Six sprung pieces hold a turning puzzle cube together, each on its own screw. Datum: the cube's centre, z along the screw.

- Screw shank 3.0 mm; the core ends at z = 9.0 mm.
- Four tongues, tops at radius 16.45 mm and ends 4.6 mm from z, must be covered by at least 1.5 mm and must turn the piece. They may arrive 0.1 mm high.
- Above them, neighbours leave |x| and |y| up to z − 7.8 mm. Shells pass at radius 21 mm; leave 0.5 mm.
- A spring cup sits inside: 6.5 mm across up to z = 16.8, then flaring at 45° to 8.0 mm. Its two opposite teeth, 1.2 mm wide with 30° flanks, lie 2.2 to 3.2 mm from z, tips at 10.8 mm. Turning it must give five heights, 0.15 mm apart. It presses with up to 10 N.
- Half the pieces are locked by a 1.4 mm rib parallel to z, on the xy diagonal, 4.6 mm from z.
- 1.8 million a year.

Everything here works along the screw, so the piece is moulded in ABS along that axis.

A square post, 8.8 mm across, fits between the four tongues with 0.2 mm to each, and they turn it by its flats. It ends at z = 9.8 mm, clear of the core. The crown spans radius 16.55 to 20.5 mm and flares at 45° inside the room its neighbours leave. It covers about 1.9 mm of each tongue, after an R0.5 lower edge that lets a high tongue lift it. Pockets keep the crown's walls thin.

The 6.8 mm bore takes the cup and leaves 1.0 mm to the post's flats. At its bottom are ten notches in five opposite pairs, 36° apart, each pair 0.15 mm higher than the last. Their flanks match the teeth, and all open upward for the mould.

The locked version has a groove 1.6 mm wide, to 4.5 mm from the axis.

CAD program (CadQuery, mm):

```python
"""Centre. A pocketed crown on a square post, with a stair of notches at the bottom of its bore."""

from math import radians, sqrt, tan
import cadquery as cq

HALF = 25
PLAY = 0.2  # between pieces that slide past each other
WALL = 1.0
DRAFT, FIT_DRAFT = 1, 0.5  # degrees
ROOT_R = 0.3
BALL_R = 20.5
TRACK_R, TONGUE_R = 16.5, 14.2
TRACK_PLAY = 0.1  # the springs take this up, and draw the corners together
TRACK_EDGE_R = 0.5  # lead-in where a tongue runs in under the crown
SLICE = 4.5  # below the track, the layers part on planes this far from the centre
CONE = 8.2  # above it, on 45 degree cones of this base radius
TIP_R, CROWN_R = 1.5, 4  # rounded for corner cutting
SCREW_D = 3
HEAD_AT = 19
CENTRE_END, BORE_D, WELL_D = 9.8, 6.8, 4.4
LEVELS, STEP = 5, 0.15  # spring settings, of which the softest is set, and the rise between two
FLANK = 30
CREST = 0.3
FLARE_H = 1.1
RING_D = 8
LIFT = 1.1  # of a centre, until its spring cup meets the screw's head
GAP = PLAY / 2
OVER_R = TRACK_R + TRACK_PLAY / 2
POST = SLICE - GAP
NOTCH_AT = CENTRE_END + WALL
STAIR_H = (LEVELS - 1) * STEP + CREST
SHOULDER_AT = HEAD_AT - LIFT
FLARE_AT = SHOULDER_AT - FLARE_H
LEAN = tan(radians(FIT_DRAFT))


def ball(radius):
    return cq.Workplane(cq.Plane(origin=(0, 0, 0), xDir=(0, 0, -1), normal=(0, 1, 0))).sphere(radius)


def hollow(outline, floor):
    """A pocket with a spherical floor and rounded corners."""
    return outline.cut(ball(floor)).faces("%SPHERE").edges().fillet(ROOT_R)


def crown_outline(inset):
    """The body of a centre's crown: a rounded square that flares at 45 degrees."""
    low, high = TONGUE_R - WALL, HALF
    bottom, top = (2 * (z - CONE - (GAP + inset) * sqrt(2)) for z in (low, high))
    return (
        cq.Workplane("XY", origin=(0, 0, low))
        .rect(bottom, bottom)
        .workplane(offset=high - low)
        .rect(top, top)
        .loft(ruled=True)
        .edges()
        .filter(lambda edge: edge.BoundingBox().zlen > 1)  # the four sloping corners
        .fillet(CROWN_R - inset)
    )


bore, mouth, hole = BORE_D / 2, RING_D / 2 + PLAY, SCREW_D / 2 + GAP
flare, stair = FLARE_AT - PLAY, NOTCH_AT + STAIR_H
narrow, across = bore - (flare - stair) * LEAN, STAIR_H / tan(radians(FLANK))

crown = crown_outline(0).intersect(ball(BALL_R)).cut(ball(OVER_R))

# the ring and the ribs between the pockets widen downwards
foot = BALL_R / 2
spread = (BALL_R - foot) * tan(radians(DRAFT))
ring_r, rib_w = mouth + WALL, (WALL + GAP) / 2
ring = (
    cq.Workplane("XZ")
    .polyline([(0, foot), (ring_r + spread, foot), (ring_r, BALL_R), (0, BALL_R)])
    .close()
    .revolve(360, (0, 0, 0), (0, 1, 0))
)
rib = (
    cq.Workplane("YZ", origin=(-HALF / 2, 0, 0))
    .polyline([(-rib_w - spread, foot), (rib_w + spread, foot), (rib_w, BALL_R), (-rib_w, BALL_R)])
    .close()
    .extrude(HALF)
)
pockets = hollow(
    crown_outline(WALL).cut(ring).cut(rib).cut(rib.rotate((0, 0, 0), (0, 0, 1), 90)),
    OVER_R + WALL + GAP,
)

# drawn at the track, and narrowing downwards
post = (
    cq.Workplane("YX", origin=(0, 0, TRACK_R))
    .placeSketch(cq.Sketch().rect(2 * POST, 2 * POST).vertices().fillet(TIP_R))
    .extrude(TRACK_R - CENTRE_END, taper=FIT_DRAFT)
)

well = (
    cq.Workplane("XZ")
    .polyline([
        (0, 0), (hole, 0), (hole, NOTCH_AT), (WELL_D / 2, NOTCH_AT), (WELL_D / 2, stair), (narrow, stair), (bore, flare),
        (mouth, flare + mouth - bore), (mouth + (HALF - flare) * LEAN, HALF), (0, HALF),
    ])
    .close()
    .revolve(360, (0, 0, 0), (0, 1, 0))
)

notches = cq.Workplane("XY")
for level in range(LEVELS):  # each pair of notches is one step higher than the last
    z = NOTCH_AT + level * STEP
    notches = notches.union(
        cq.Workplane("YZ", origin=(-bore, 0, 0))
        .polyline([(0, z), (across, z + STAIR_H), (-across, z + STAIR_H)])
        .close()
        .extrude(2 * bore)
        .rotate((0, 0, 0), (0, 0, 1), level * 180 / LEVELS)
    )
notches = notches.intersect(cq.Workplane("XY").circle(narrow).extrude(stair))

centre = (
    crown.faces("%SPHERE").faces("<Z").edges().fillet(TRACK_EDGE_R)
    .cut(pockets)
    .union(post)
    .cut(well)
    .cut(notches)
)

result = centre
```
